On the 5 mm square steel shaft of a three-pole isolator, one cam for each pole must push a plunger outward when the handle turns by 90°, and must also keep the shaft covered between live contacts. With new contacts closed, the plunger's nose stands 5.1 mm from the shaft's axis, and it has to be pushed 3.1 mm from there; the room round the cam reaches 8.5 mm from the axis on each side and is 10.2 mm high, between floors 1.8 mm thick that repeat every 12 mm and have 9.4 mm holes as bearings. The plunger's spring presses with up to 11 N, welded tips resist with about 200 N until the contact bridge bends, and three isolator poles in each of 10,000 controllers make 30,000 cams a year.

The plunger must be clear of the cam when closed, so that the spring alone presses the tips together, even as they wear. The cam's flanks therefore lie 4.5 mm from the axis, 0.6 mm short of the nose. Its ends lie at 8.2 mm, which gives 8.2 - 5.1 = 3.1 mm of opening and passes the room's walls by 0.3 mm.

The lobe is 3 mm thick; a test with welded tips must prove it.

A hub of 8.9 mm on both sides runs in the floors and sheathes the steel. The whole cam is 11.9 mm long in a pitch of 12, so neighbouring hubs meet halfway through a floor and leave only a 0.1 mm gap there.

It is moulded in unfilled polyamide, with no glass on its running faces, and parted at mid-height. The square bore, 5.12 mm there, widens slightly toward both ends. Both ends are alike, so either may go on first. But the square bore also lets a cam go on a quarter turn out, and nothing in the cam's own shape prevents it: that pole would then be closed at off, and live for whoever works on the motor. Each cam is therefore fitted after its plunger, with a fixture holding the shaft at on and the lobes square to the plunger's travel. A cam that is a quarter turn out then lands on the plunger, which its lobe overlaps by 8.2 - 5.1 = 3.1 mm, and can't go down; with the shaft at off, only the wrong way round would drop in. A plunger can still be pushed aside by hand, so every switch is also tested for continuity once its handle is on: all three poles open at off, and closed at on.

CAD program (FreeCAD, mm):

```python
"""Switch cam. Alike from both ends; its hub runs in the floors and sheathes the steel shaft."""

import math

import FreeCAD as App
import Part
from FreeCAD import Vector

DRAFT = 0.5
PLAY = 0.2
SHAFT = 5
SHAFT_PLAY = 0.12
STAGE_PITCH = 12
CAM = 9
CAM_RISE = 3.7
CAM_T = 3


def square(side, z):
    h = side / 2
    return Part.makePolygon([
        Vector(-h, -h, z),
        Vector(h, -h, z),
        Vector(h, h, z),
        Vector(-h, h, z),
        Vector(-h, -h, z),
    ])


slope = math.tan(math.radians(DRAFT))
origin = Vector(0, 0, 0)
up = Vector(0, 0, 1)

# Cam plate
r = CAM / 2
z = -CAM_T / 2
a = Vector(-CAM_RISE, -r, z)
b = Vector(CAM_RISE, -r, z)
c = Vector(CAM_RISE, r, z)
d = Vector(-CAM_RISE, r, z)
outline = Part.Wire([
    Part.LineSegment(a, b).toShape(),
    Part.Arc(b, Vector(CAM_RISE + r, 0, z), c).toShape(),
    Part.LineSegment(c, d).toShape(),
    Part.Arc(d, Vector(-CAM_RISE - r, 0, z), a).toShape(),
])
cam = Part.Face(outline).extrude(Vector(0, 0, CAM_T))

# Hub, on both sides
hub_r = CAM / 2 - 0.05
hub_h = (STAGE_PITCH - CAM_T - PLAY / 2) / 2
hub = Part.makeCone(hub_r, hub_r - hub_h * slope, hub_h, Vector(0, 0, CAM_T / 2))
cam = cam.fuse(hub).fuse(hub.mirror(origin, up))

# Shaft hole, widening from the middle to both ends. It also fits a quarter turn out:
# fit the cam after its plunger, with the shaft at on and the lobes square to the plunger's travel
side = SHAFT + SHAFT_PLAY
depth = STAGE_PITCH / 2
hole = Part.makeLoft([square(side, 0), square(side + 2 * depth * slope, depth)], True, True)
cam = cam.cut(hole).cut(hole.mirror(origin, up))

result = cam
Part.show(result)
```
